This housing holds the taper plug of a gas burner's hand cock, outside an oven. Sizes in mm. z runs along the plug's axis from the nozzle holder's face into it; x toward the gas inlet.

- Holder: M42 outside, socket 20 x 17 deep for a 16 x 2 O-ring, M4 thread at x -16. Its outer locknut must not come off.
- Plug: cone 11.33 across at z -2, 9.33 at z -14; 4 port at z -7.5; stem 8, O-ring at z -19. It may sink 2.
- Behind it: spring 11 across, z 2 to 12, washer 1.6, circlip for a 13 bore.
- Grip: 14 hexagon, bearing at z -22. Its half step, 4.3 deep, lies over +y when open, -x when shut. Stops must bear 3 N m.
- Inlet: G1/4 internal thread.
- 5,000 a year.
- LPG at 2.8 kPa feeds a 1.35 nozzle; tight at 15 kPa.

A gas-tight seat and stops for 3 N m shape this body. It is hot forged in brass CW617N, then machined; cut from a solid block, most of the metal would be swarf.

- **Seat:** spigot, 1 in 6 taper and stem bore are cut in one chucking, so cone and stem share an axis. The seat is lapped last. It seals over 3.5 mm on each side of the 4 mm gas way, and a recess beyond it lets the plug sink 2 mm.
- **Gas way:** 12.6 mm², almost nine times the nozzle's 1.43 mm².
- **Stop:** a quarter of the barrel stands on by 4 mm into the grip's step. 3 N m / 5.5 mm = 545 N, on 3 x 4 mm is 45 MPa.
- **Ear:** the spigot is round, so the ear's screw resists turning: 3 / 0.016 = 188 N. It reaches 2.5 mm past the holder's thread and stops the locknut.

CAD program (CadQuery, mm):

```python
"""Cock body."""

from math import radians, sqrt, tan
import cadquery as cq

SCREW_D = 4
SCREW_HOLE = 4.5
FLANGE_D, FLANGE_T, EAR_AT, EAR_R, SCREW_SEAT = 24, 7, 16, 7.5, 6.5
BARREL_D, BARREL_L, INLET_AT, INLET_D, INLET_L, SEAT_D, SEAT_T = 16, 22, 11, 18, 24, 20, 4
G14 = 13.157
G14_CORE = 11.8
G14_DEEP = 12.5
G14_DRILLED = 15
SPIGOT_D = 20
SPIGOT_L = 16
PLAY = 0.06
SEAL_ROOT = 16.8
SEAL_AT = 4
SEAL_W = 2.6
TAPER, RECESS_D, SEAT_FROM, SEAT_TO = 1 / 6, 9.5, -13, -1
PLUG_FROM = -14
PLUG_END = 2
TAKE_UP = 2
LEAD_IN = 1.3
RECESS_FROM = PLUG_FROM - TAKE_UP
GAS_WAY = 4
GAS_WAY_AT = -7.5
STEM_D = 8
STOP_L = 4
SPRING_L = 10
CHAMBER_D = 13
BACKING_T = 1.6
CLIP_GROOVE = 13.6
CLIP_SLOT = 1.1
CLIP_T = 1
CLIP_AT = PLUG_END + SPRING_L + BACKING_T


def turned(*outline):
    """A solid of revolution about Z, from its half section in (radius, z)."""
    return cq.Workplane("XZ").polyline(outline).close().revolve(360, (0, 0, 0), (0, 1, 0))


def plug_radius(z):
    return (RECESS_D + TAPER * (z - SEAT_FROM)) / 2


INLET = cq.Workplane("YZ", origin=(INLET_L, 0, -INLET_AT))  # the port's seat, z outward


def cock_forging():
    r = FLANGE_D / 2
    c = (r - EAR_R) / EAR_AT  # direction of the radii to the tangent points
    s = sqrt(1 - c**2)
    flange = (
        cq.Workplane("XY")
        .moveTo(-r * c, r * s)
        .threePointArc((r, 0), (-r * c, -r * s))
        .lineTo(-EAR_AT - EAR_R * c, -EAR_R * s)
        .threePointArc((-EAR_AT - EAR_R, 0), (-EAR_AT - EAR_R * c, EAR_R * s))
        .close()
        .extrude(-FLANGE_T - 1)
    )
    # the flange's underside leans 3 degrees from the parting; its top is machined flat
    y, lean = FLANGE_D / 2 + 1, (FLANGE_D / 2 + 1) * tan(radians(3))
    leaning = (
        cq.Workplane("YZ")
        .polyline([(0, -FLANGE_T), (y, lean - FLANGE_T), (y, 0), (-y, 0), (-y, lean - FLANGE_T)])
        .close()
        .extrude(2 * FLANGE_D, both=True)
    )
    barrel = cq.Workplane("XY").circle(BARREL_D / 2).extrude(-BARREL_L - STOP_L)
    r = INLET_D / 2
    inlet = (
        cq.Workplane("XZ", origin=(0, 0, -INLET_AT))
        .moveTo(0, r)
        .threePointArc((-r * sqrt(0.5), r * sqrt(0.5)), (-r, 0))
        .lineTo(INLET_L, 0)
        .lineTo(INLET_L, SEAT_D / 2)
        .lineTo(INLET_L - SEAT_T, SEAT_D / 2)
        .lineTo(INLET_L - SEAT_T - 1, r)
        .close()
        .revolve(360, (0, 0, 0), (1, 0, 0))
    )
    return flange.intersect(leaning).union(barrel).union(inlet)


r = (SPIGOT_D - PLAY) / 2
body = cock_forging().union(
    turned((0, 0), (r, 0), (r, SEAL_AT - SEAL_W / 2), (SEAL_ROOT / 2, SEAL_AT - SEAL_W / 2), (SEAL_ROOT / 2, SEAL_AT + SEAL_W / 2), (r, SEAL_AT + SEAL_W / 2),
           (r, SPIGOT_L - 0.5), (r - 0.5, SPIGOT_L), (0, SPIGOT_L))
)
body = body.cut(
    turned((0, -BARREL_L - STOP_L), (STEM_D / 2, -BARREL_L - STOP_L), (STEM_D / 2, RECESS_FROM - LEAD_IN), (RECESS_D / 2, RECESS_FROM), (RECESS_D / 2, SEAT_FROM),
           (plug_radius(SEAT_TO), SEAT_TO), (CHAMBER_D / 2, SEAT_TO), (CHAMBER_D / 2, SPIGOT_L), (0, SPIGOT_L))
)
body = body.cut(cq.Workplane("XY", origin=(0, 0, CLIP_AT + CLIP_T)).circle(CLIP_GROOVE / 2).extrude(-CLIP_SLOT))
body = body.cut(
    cq.Workplane("XY", origin=(0, 0, -BARREL_L))
    .polyline([(0, 0), (0, BARREL_D), (BARREL_D, BARREL_D), (BARREL_D, -BARREL_D), (-BARREL_D, -BARREL_D), (-BARREL_D, 0)])  # cut away; the quarter left at -x, +y is the stop
    .close()
    .extrude(-STOP_L)
)
body = body.cut(INLET.circle(G14 / 2).extrude(-G14_DEEP))
body = body.cut(INLET.circle(G14_CORE / 2).extrude(-G14_DRILLED))
body = body.cut(cq.Workplane("YZ", origin=(0, 0, GAS_WAY_AT)).circle(GAS_WAY / 2).extrude(INLET_L - G14_DEEP))

underside = cq.Workplane(cq.Plane(origin=(0, 0, -FLANGE_T), xDir=(1, 0, 0), normal=(0, 0, -1)))
result = (
    body.copyWorkplane(underside)
    .pushPoints([(-EAR_AT, 0)])
    .cboreHole(SCREW_HOLE, 2 * SCREW_D, FLANGE_T - SCREW_SEAT)
)
```
